- Lets a model truck's front tyre roll freely on a fixed screw; 218 rpm at most.
- Two per truck, 300 a year.
- Datum: inner face on the wheel's axis, z outward, mm.
- Steel shoulder screw, 4 across; its head, 7 across and 3 high, begins at z 8.2.
- Knuckle's collar, 9.6 across, faces the wheel at z −0.2.
- Soft tyre, 13 wide: bore 26.4. Its inner bead is 24.8 across from z 4.8 to 8.2, with 45° flanks.
- Hub cap: outside 14, bore 11.0, pressed on over the screw head, its foot at z 7.
- Wheel load 2.4 N at z 6.5.
- Dusty indoor floor.

The bore decides how the wheel runs, so the rim prints with it upright and it is then reamed to 4.05 mm. The hub is 8 mm long, which limits tilt on the screw to 0.05 / 8, or about 0.4°, and leaves 0.4 mm of end play between collar and head. The mean pressure is 2.4 / (4 × 8) = 0.08 MPa, so PLA can run directly on the steel.

The rim is 27 mm across and stretches the tyre by 0.6 mm. A groove 0.8 mm deep takes the bead and stops the tyre creeping off sideways.

For the cap there is a ring 10.2 mm across and 2.2 mm high with twelve small ribs that reach 11.08 mm. They crush by 0.08 mm in the cap's bore, which a plain printed ring couldn't hold to. Its 7.8 mm inside clears the screw head. The inner face is hollowed and leaves a 1.6 mm web.

The part in build123d (millimetres):

```python
"""Front rim."""

from build123d import *

UP = (0, 0, 1)
ADD = Mode.ADD
CUT = Mode.SUBTRACT
FOOT = (Align.CENTER, Align.CENTER, Align.MIN)
TIGHT = 0.08
LEAD = 0.4
RIB_D, RIB_H = 1.2, 0.4  # crush ribs take up the printer's scatter in a press fit
REAMED = 0.05
TYRE_W = 13
RIM_R = 13.5
BEAD = 0.8
BEAD_Z = 4
DISH = [(12.4, TYRE_W), (12.2, 11.5), (11, 10.7), (10.8, 9.2), (9.6, 8.4), (9.4, 7)]
CAP_RING = (7.8, 11)
CAP_RING_H = 2.2
STUB = 4
FRONT_HUB_L = 8


def facing(at, way):
    return Plane(origin=at, z_dir=way).location


def boss(at, way, d, length):
    with Locations(facing(at, way)):
        Cylinder(d / 2, length, align=FOOT)


def peg(at, way, d, length):
    """A pin with a lead-in at its tip."""
    boss(at, way, d, length - LEAD)
    with Locations(facing(Vector(at) + Vector(way) * (length - LEAD), way)):
        Cone(d / 2, d / 2 - LEAD, LEAD, align=FOOT)


def hole(at, way, d, depth, lead=0.0):
    with Locations(facing(at, way)):
        Cylinder(d / 2, depth, align=FOOT, mode=CUT)
        if lead:
            Cone(d / 2 + lead, d / 2, lead, align=FOOT, mode=CUT)


def outline(points, radii=None):
    """A closed outline; radii rounds corners, by their index."""
    with BuildSketch() as sketch:
        Polygon(*points, align=None)
        for k, radius in (radii or {}).items():
            fillet(sketch.vertices().sort_by_distance((*points[k], 0))[0], radius)
    return sketch.sketch


def turned(points, radii=None, mode=ADD):
    """Revolves a section, drawn in (r, z), about z."""
    revolve(Plane.XZ * outline(points, radii), Axis.Z, mode=mode)


def rim_blank(hub):
    floor, groove, (ring_in, ring_out) = DISH[-1][1], RIM_R - BEAD, (d / 2 for d in CAP_RING)
    ribs, top = ring_out + (TIGHT - RIB_D) / 2, floor + CAP_RING_H
    ring_out -= RIB_H
    turned([(0, 0), (5, 0), (5, 2), (8.4, 5.4), (12, 1.8), (12, 0), (RIM_R - LEAD, 0), (RIM_R, LEAD), (RIM_R, BEAD_Z), (groove, BEAD_Z + BEAD),
            (groove, TYRE_W - BEAD_Z - BEAD), (RIM_R, TYRE_W - BEAD_Z), (RIM_R, TYRE_W - LEAD), (RIM_R - 0.3, TYRE_W), *DISH,
            (ring_out, floor), (ring_out, top), (ring_in, top), (ring_in, hub), (0, hub)])
    for place in PolarLocations(ribs, 12).local_locations:  # crush ribs for the cap
        peg((place.position.X, place.position.Y, floor), UP, RIB_D, CAP_RING_H)


with BuildPart() as rim:
    rim_blank(FRONT_HUB_L)
    hole((0, 0, 0), UP, STUB + REAMED, FRONT_HUB_L, 0.3)

result = rim.part
```
